- Carries a survey camera of up to 900 g under a drone, isolated from the rotors' vibration.
- Datum: the centre of its upper face.
- It hangs on four rubber balls, 24 mm either way along and 36 mm either way across. Their 7 mm necks snap into a plate 2 mm thick.
- The camera has four M3 screws on a 45 mm square. Its mounting face is 12 mm below the datum, reached through a 62 x 62 mm opening in the skin.
- Four fixed posts, 6 mm in diameter, stand at 40 mm along and 49 mm across. Their hexagon heads, 14 mm across flats, lie below the plate and must catch it if a ball tears. In normal flight nothing may touch.
- Load: 27 N downward in a landing.
- Dust and damp; 120 a year.

The balls fix the thickness at 2 mm, and everything else is holes in one plane. A laser-cut sheet does that without tooling.

The body is 62 x 86 mm. From each ball's seat a 16 mm wide ear runs out to the nearby post, which passes through a 10 mm hole. That gives 2 mm of free movement all round, yet the 14 mm head cannot follow. The camera is therefore caught even with every ball torn.

The camera's face is 12 mm down, so four M3 standoffs are pressed into 4.15 mm holes on the 45 mm square and reach through the skin. I choose 5052-H32 because it is soft enough for such standoffs to bite and stands up to damp. The holes are reamed after cutting, as a laser edge is too rough for a press fit.

A 30 x 64 mm opening in the middle leaves about 5 mm of metal beside the standoffs. The plate is anodised black.

CAD program (CadQuery, mm):

```python
"""Payload plate. Hangs on four dampers; a camera is screwed to its 45 mm square of M3 standoffs, which reach through the belly's window. The belly posts pass freely through its ears. z = 0 is its underside; the datum, the centre of its upper face, is at z = 2."""

import math

import cadquery as cq

SIDES = [-1, 1]
CLINCH_HOLE = 4.15
SPAR_X = 40
PLATE_T = 2
BOLT_Y = (37, 49)
CAMERA_BALL = (7, 9.5, 4, 2, 14)
PAYLOAD_DAMPER, PAYLOAD_PLATE, PAYLOAD_BOLTS, PAYLOAD_OPENING, PAYLOAD_EAR, CATCH_HOLE = (24, 36), (62, 86, 7), 45, (30, 64, 8), 16, 10
OUTER_BOLTS = [(i * SPAR_X, j * BOLT_Y[1]) for i in SIDES for j in SIDES]
PAYLOAD_DAMPERS = [(i * PAYLOAD_DAMPER[0], j * PAYLOAD_DAMPER[1]) for i in SIDES for j in SIDES]
PAYLOAD_POSTS = [(i * PAYLOAD_BOLTS / 2, j * PAYLOAD_BOLTS / 2) for i in SIDES for j in SIDES]


def rounded_plate(width, height, radius):
    """A plate with rounded corners, standing on z = 0."""
    return cq.Workplane("XY").rect(width, height).extrude(PLATE_T).edges("|Z").fillet(radius)


plate = rounded_plate(*PAYLOAD_PLATE)
for (x0, y0), (x1, y1) in zip(PAYLOAD_DAMPERS, OUTER_BOLTS):
    ear = (
        cq.Workplane("XY")
        .center((x0 + x1) / 2, (y0 + y1) / 2)
        .slot2D(
            math.hypot(x1 - x0, y1 - y0) + PAYLOAD_EAR,
            PAYLOAD_EAR,
            math.degrees(math.atan2(y1 - y0, x1 - x0)),
        )
        .extrude(PLATE_T)
    )
    plate = plate.union(ear)

result = (
    plate.cut(rounded_plate(*PAYLOAD_OPENING))
    .faces(">Z")
    .workplane(origin=(0, 0, PLATE_T))
    .pushPoints(PAYLOAD_POSTS)
    .hole(CLINCH_HOLE)
    .pushPoints(PAYLOAD_DAMPERS)
    .hole(CAMERA_BALL[0])
    .pushPoints(OUTER_BOLTS)
    .hole(CATCH_HOLE)
)
```
